Under a dancing toy's boots, small rollers let the feet slide apart on a smooth floor. The motor is weak, so drag matters.

- The axis lies 6.5 mm above the floor; the sole's underside is 0.5 mm above it.
- The roller passes a slot in the sole, 4.6 mm wide and reaching at least 5.2 mm to each side of the axis.
- Two ABS fork ribs carry it in slots 2.65 mm wide. Their inner faces are 4.7 mm apart, and each is 1.1 mm thick.
- Two more ribs close the forks from the side, between 4.4 and 5.6 mm from the roller's middle. They need something to hold.
- The toy weighs 3.5 N and may stand on one roller for a moment. It is dropped from 850 mm.
- A year's need is 1.2 million.

At 1.2 million a year, one moulded piece beats a wheel with a pressed steel axle. Acetal runs dry in ABS with little friction. With a 2.4 mm axle in a 13 mm roller, drag is about 0.2 x 1.2 / 6.5 = 4% of the load.

The axle is 12 mm long, so its ends pass under the closing ribs. With all 3.5 N on one roller, it sees 1.75 x 0.9 / 1.36, just over 1 MPa. In a fall the sole meets the floor once the roller has given 0.5 mm, and shares the blow; that is to be tested.

The hub is 4 mm wide and runs between the forks. The tread is narrower, 3.4 mm with rounded edges, so only the small hub can rub. Between them the sides are hollowed to a 2 mm web, which keeps the tread from sinking. It is slightly crowned, and the mould parts at its middle.

CAD program (build123d, mm):

```python
"""Roller, drawn with its axle upright on Z and its middle on z = 0; in the boot the axle lies level, 6.5 above the floor."""

from build123d import *

LEAD = 0.3
ROLLER_D = 13
ROLLER_WIDTH = 4
AXLE_D = 2.4
AXLE_LENGTH = 12


def outline(corners):
    face = Face(Wire.make_polygon([corner[:2] for corner in corners]))
    for u, v, *radius in corners:
        if radius:
            face = face.fillet_2d(radius[0], [face.vertices().sort_by_distance((u, v, 0))[0]])
    return face if face.normal_at().Z > 0 else -face


def turned(corners):
    """A solid of revolution about Z from (radius, z) corners."""
    return Solid.revolve(Plane.XZ.location * outline(corners), 360, Axis.Z)


r, half, end = ROLLER_D / 2, ROLLER_WIDTH / 2, AXLE_LENGTH / 2
side = [(0, end), (AXLE_D / 2 - LEAD, end), (AXLE_D / 2, end - LEAD), (AXLE_D / 2, half), (1.8, half), (2, 1), (r - 1.6, 1), (r - 1.4, half - 0.3), (r - 0.03, half - 0.3, 0.5)]
with BuildPart() as roller:
    add(turned([*side, (r, 0), *((radius, -z, *corner) for radius, z, *corner in reversed(side))]))

result = roller.part
```
